Four of these hang a robot's carriage plate on ball blocks that run on the sides of a track. Datum: the middle of a row of three 13.5 mm holes in the plate, 48 apart along the track, at the underside of the plate. A 2 mm step in that underside has its wall 17.5 mm from the row, toward the beam, on one side of the track and 19.5 on the other.

The ball block's mounting face is upright, 12.5 mm from the row toward the beam. The block's body is 99 long and 86 high, with its top 104 below the datum; four M10 threads, 17 deep, form a 60 mm square centred 147 below. On the outer side, a tray wall passes 37.5 mm from the row.

An emergency stop loads one hanger with 20 kN down or 15 kN up. Eighty a year.

Down is the larger load, so it should not hang on screw friction. The hanger therefore stands on the ball block by a shoulder 5 mm deep: over the block's 99 mm body that is 20,000 / 495 = 40 MPa. The upward 15 kN goes through four M10 into the block and three M12 into the plate, 5 kN for each M12 before any prying.

It is sawn from S355 flat bar, 140 x 35 x 197 mm. Its top, the block's seat and the shoulder are milled in one set-up, since their relation sets the carriage's height and squareness. The inner face at the top meets the plate's step on one side of the track and has 2 mm of room on the other, to align the carriage. The seat lies 5 mm further back.

Below the shoulder 30 mm of steel remains. The M10 heads are sunk 9 mm, which leaves 19 mm to the tray. The M12 threads are 22 mm deep.

CAD program (CadQuery, mm):

```python
"""Hanger."""

import cadquery as cq


def grid(us, vs):
    return [(u, v) for u in us for v in vs]


def both(value, centre=0):
    return centre - value, centre + value


def shifted(points, by):
    return [(u + by[0], v + by[1]) for u, v in points]


def row(pitch, count, centre=0):
    return [centre + pitch * (k - (count - 1) / 2) for k in range(count)]


class Thread:
    def __init__(self, pitch, clear, sink, head, key):
        self.pitch, self.clear, self.sink, self.head, self.key = pitch, clear, sink, head, key


BASE_Z = 840
SCREW = {3: Thread(0.5, 3.4, 6.5, 5.5, 2.5), 4: Thread(0.7, 4.5, 8, 7, 3), 5: Thread(0.8, 5.5, 10, 8.5, 4), 6: Thread(1, 6.6, 11, 10, 5),
         8: Thread(1.25, 9, 14, 13, 6), 10: Thread(1.5, 11, 18, 16, 8), 12: Thread(1.75, 13.5, 20, 18, 10), 16: Thread(2, 17.5, 26, 24, 14),
         20: Thread(2.5, 22, 33, 30, 17)}
RAIL_Z = 665
BLOCK = (139, 86, 70, 9.5)
BLOCK_SCREWS = grid(both(30), both(30))
CARRIAGE_Z = (BASE_Z - 30, BASE_Z)
HANGER = (140, 35, 197)
HANGER_SCREWS = row(48, 3)
HANGER_SEAT = 5
REBATE = 2


def tap(d, depth):
    """A blind thread, with its core hole two pitches deeper."""
    pitch = SCREW[d].pitch
    core = round(d - pitch - 0.01, 1)
    return (
        cq.Workplane("XZ")
        .polyline([
            (0, 0), (d / 2, 0), (d / 2, -depth), (core / 2, -depth),
            (core / 2, -depth - 2 * pitch), (0, -depth - 2 * pitch - 0.3 * core),
        ])
        .close()
        .revolve(360, (0, 0, 0), (0, 1, 0))
    )


HANGER_Z = CARRIAGE_Z[0] + REBATE
HANGER_BLOCK, HANGER_SHOULDER = shifted(BLOCK_SCREWS, (0, RAIL_Z - HANGER_Z)), RAIL_Z + BLOCK[1] / 2 - HANGER_Z

seat = (
    cq.Workplane("XY", origin=(0, HANGER[1] / 2 - HANGER_SEAT, -HANGER[2]))
    .box(HANGER[0], HANGER_SEAT, HANGER[2] + HANGER_SHOULDER, centered=(True, False, False))
)

hanger = (
    cq.Workplane("XY", origin=(0, 0, -HANGER[2]))
    .box(*HANGER, centered=(True, True, False))
    .cut(seat)
)
hanger = (
    hanger.copyWorkplane(cq.Workplane("XZ", origin=(0, -HANGER[1] / 2, 0)))
    .pushPoints(HANGER_BLOCK)
    .cboreHole(SCREW[10].clear, SCREW[10].sink, 9)
)
for x in HANGER_SCREWS:
    hanger = hanger.cut(tap(12, 22).translate((x, 0, 0)))

result = hanger
```
